- Keeps a small speaker pressed into its seat in a toy's head, so that it doesn't buzz.
- Speaker: 23 mm across, 3 g, with a 12 mm magnet at its back. Datum: the speaker's centre, at the height of the post tops described next.
- Two posts stand 15.6 mm to either side of the datum and take 2 mm screws.
- The magnet's back lies 2.9 mm below the post tops, and may vary by a tenth or two.
- Solder pads on the speaker's frame start 7 mm from its centre, to one side of the line between the posts. Their wires must stay free.
- Plugs of the circuit board begin 3.4 mm above the post tops.
- The toy is shaken and dropped. 200,000 a year.

A rigid clamp would either miss the magnet or crush it when heights vary, so the part is a springy bridge. It is an ABS moulding, 0.8 mm thick and 6 mm wide, screwed down at both ends. Under the screw heads it is 1.4 mm thick: at 0.8 mm the 8 mm screws would end 0.1 mm short of the bottom of the posts' 7.3 mm holes, and a slightly long one would bottom before it clamps.

In the middle a ring-shaped foot reaches 3.2 mm down, where the magnet lies at 2.9 mm. Driving the screws bends the bridge by 0.3 mm. The foot keeps the middle stiff and the 3.8 mm screw heads clamp the ends, so each arm bends over about 15.6 − 1.9 − 5 = 8.7 mm. Together they press with about 24 × 2300 × 0.256 / 8.7³ × 0.3 = 6.4 N, some 220 times the speaker's weight, or with 2 N where the magnet lies 0.2 mm low. ABS creeps, so part of this will fade; a buzz test after storage should settle it.

The arms are thin because ABS yields at about 2%. At 1.4 mm the bend would strain them by 3 × 1.4 × 0.3 / 8.7² = 1.7%, and by 2.8% where the magnet stands 0.2 mm high. At 0.8 mm the worst strain is 3 × 0.8 × 0.5 / 8.7² = 1.6%.

The middle widens to a 12 mm disc over the magnet and no further, which leaves the solder pads open. Plate and screw heads together stand 3.1 mm above the posts, under the plugs.

The model, in build123d:

```python
"""Speaker retainer. A bridge, drawn unbent, that springs on the speaker's magnet."""

import math
from build123d import *

RIB = 1.2
DRAFT = 1
SCREW_HEAD_D = 3.8
CLEAR_D = 2.2
SPEAKER_Z = -15.4
SPEAKER_HEIGHT = 4.5
MAGNET_D = 12
RETAINER_X, RETAINER_Z, RETAINER_WIDTH, RETAINER_PLATE, RETAINER_PRELOAD = 15.6, -8, 6, 1.4, 0.3
RETAINER_ARM = 0.8  # the arms are thin, to bend without yielding; only under the screw heads is the plate full


def post(x, y, d, z0, z1, draft=DRAFT):
    return Solid.make_cone(d / 2 + math.tan(math.radians(draft)) * abs(z1 - z0), d / 2, abs(z1 - z0), Plane((x, y, z0), z_dir=(0, 0, z1 - z0)))


foot = SPEAKER_Z + SPEAKER_HEIGHT - RETAINER_PRELOAD - RETAINER_Z
with BuildPart() as retainer:
    with BuildSketch():
        SlotCenterToCenter(2 * RETAINER_X, RETAINER_WIDTH)
        Circle(MAGNET_D / 2)
        Circle(MAGNET_D / 2 - 3, mode=Mode.SUBTRACT)
        with GridLocations(2 * RETAINER_X, 0, 2, 1):
            Circle(CLEAR_D / 2, mode=Mode.SUBTRACT)
    extrude(amount=RETAINER_ARM)
    # Pads under the screw heads
    with BuildSketch(Plane.XY.offset(RETAINER_ARM)):
        with GridLocations(2 * RETAINER_X, 0, 2, 1):
            Circle(SCREW_HEAD_D / 2)
            Circle(CLEAR_D / 2, mode=Mode.SUBTRACT)
    extrude(amount=RETAINER_PLATE - RETAINER_ARM)
    add(post(0, 0, MAGNET_D - 2, 0, foot).cut(post(0, 0, MAGNET_D - 2 - 2 * RIB, foot, 0)))

result = retainer.part
```
